- Brings wires and compressed air out on top of a robot's forearm, for whatever tool is fitted.
- Datum: a flat deck, on the line across it that joins two M3 threads, 30 mm either side of the middle.
- A window in the deck, 6 to 20 mm ahead and 64 mm wide, passes the leads.
- Room: ribs leave 77 mm of width. The forearm ends 6 mm behind the line.
- The forearm rolls on the elbow behind it, which has a zero mark on top, in the middle. This part carries the pointer for that mark.
- Ahead, the casting rises from 1.5 mm above the deck at 35 mm to 8 mm at 70 mm, and stays under 9 mm beyond.
- To hold, facing forward: a nine-pin D-sub socket, and M5 push-in fittings for four 4 mm tubes. Each fitting has a 3 mm stud and a second one behind it, inside.
- The plug's hood is 15 mm thick and reaches 43 mm out.
- Air: 5.9 bar. 1,500 a year.

A plug that pointed straight ahead would hit the rising forearm: its underside would be 4.5 mm above the deck where the casting is already at 8 mm. The socket's seat is therefore tilted 8 degrees upwards, and the hood clears by at least 2.4 mm.

The front wall is 7 mm thick. Each M5 thread goes right through, so the 3 mm studs of the outer and the inner fitting share one hole with 1 mm between them. The other walls need only 2.5 mm.

That mix of thick and thin, with sloping faces and an open underside, suits investment casting in A356; only the holes and the socket's seat are then machined. The box is 76 mm wide, 33 mm long and 21 mm high, and its upper edges are bevelled. Two M3 screws sit in corner notches at the rear, within reach from above.

The part in OpenSCAD (millimetres):

```openscad
// User plate. The deck is z = 0 and forward is -x; the line through the two screws lies at x = -70.

$fn = 96;
eps = 0.01;

MOULD_DRAFT = tan(2);
CLEAR = 3.4;  // for the M3 screws
PAN_HEAD = 5.6;  // ISO 7045

// IEC 60807-3, DE-9
D_SUB_POSTS = 12.5;
D_SUB_REAR = [19.3, 10.7];
D_SUB_ROOM = 0.7;

COVER_SEAT = 3;
FORE_BACK = -64;

front = -98;
back = FORE_BACK - 1;
half = 38;
high = 21;
wall = 2.5;
front_wall = 7;
corner = 1.5;
screw = [-70, 30];
thread = 3;
notch = PAN_HEAD / 2 + thread - 2;
air = [[30, 6.5], [21, 12], [-21, 12], [-30, 6.5]];
air_thread = 5;
tilt = 8;


module oblong(a0, a1, b0, b1, radius) {
    offset(r = radius) offset(delta = -radius)
        translate([a0, b0]) square([a1 - a0, b1 - b0]);
}

// All that lies above a plane through the origin
module beyond() {
    translate([-120, -120, 0]) cube(240);
}

// A block from z = bottom, with its roof sloping down to the back and to both sides
module body(x0, bottom, inset) {
    difference() {
        translate([0, 0, bottom])
            linear_extrude(high - inset - bottom)
                oblong(x0, back - inset, inset - half, half - inset, corner);
        translate([-80, 0, high]) rotate([0, atan2(12, 16), 0])
            translate([0, 0, -inset]) beyond();
        for (s = [1, -1])
            translate([0, 26 * s, high]) rotate([-s * atan2(10, 12), 0, 0])
                translate([0, 0, -inset]) beyond();
    }
}

module pointer() {
    hull()
        for (x = [2.6, 5])
            translate([FORE_BACK - x, 0, 9])
                cylinder(r1 = 1.2 + 5 * MOULD_DRAFT, r2 = 1.2, h = 5);
}

// The ways of the screw heads, widening upward and out through the corners
module ways(start, end, grow) {
    rise = end - start;
    for (s = [1, -1])
        translate([screw[0], s * screw[1], start])
            hull() {
                cylinder(r1 = notch + grow, r2 = notch + grow + rise * MOULD_DRAFT, h = rise);
                rotate(45 * s) translate([20, 0, 0])
                    cylinder(r1 = notch + 2 + grow, r2 = notch + 2 + grow + rise * MOULD_DRAFT, h = rise);
            }
}

// The outside, with a notch for each screw head
module skin() {
    difference() {
        union() {
            body(front, 0, 0);
            pointer();
        }
        ways(COVER_SEAT, COVER_SEAT + 40, 0);
    }
}

// The inside, with a boss under each notch
module room() {
    difference() {
        body(front + front_wall, -1, wall);
        ways(-2, 40, wall - 0.5);
    }
}

module screw_holes() {
    for (s = [1, -1])
        translate([screw[0], s * screw[1], -1])
            cylinder(d = CLEAR, h = COVER_SEAT + 1 + eps);
}

module air_fittings() {
    for (spot = air)
        translate([front - eps, spot[0], spot[1]]) rotate([0, 90, 0])
            cylinder(d = air_thread, h = front_wall + 2 * eps);
}

module socket() {
    window = D_SUB_REAR + [D_SUB_ROOM, D_SUB_ROOM];

    // looks a little upward, so that a plug's hood clears the forearm
    translate([front + 1.1, 0, 12]) rotate([0, tilt, 0]) {
        // socket seat
        translate([-3, 0, 0]) rotate([90, 0, 90])
            linear_extrude(3) oblong(-16.2, 16.2, -9, 12, 1.6);

        // socket window
        translate([-eps, 0, 0]) rotate([90, 0, 90])
            linear_extrude(front_wall + eps)
                oblong(-window[0] / 2, window[0] / 2, -window[1] / 2, window[1] / 2, 2);

        // jack posts
        for (s = [1, -1])
            translate([-eps, s * D_SUB_POSTS, 0]) rotate([0, 90, 0])
                cylinder(d = 3, h = front_wall + eps);
    }
}

difference() {
    skin();
    room();
    screw_holes();
    air_fittings();
    socket();
}
```
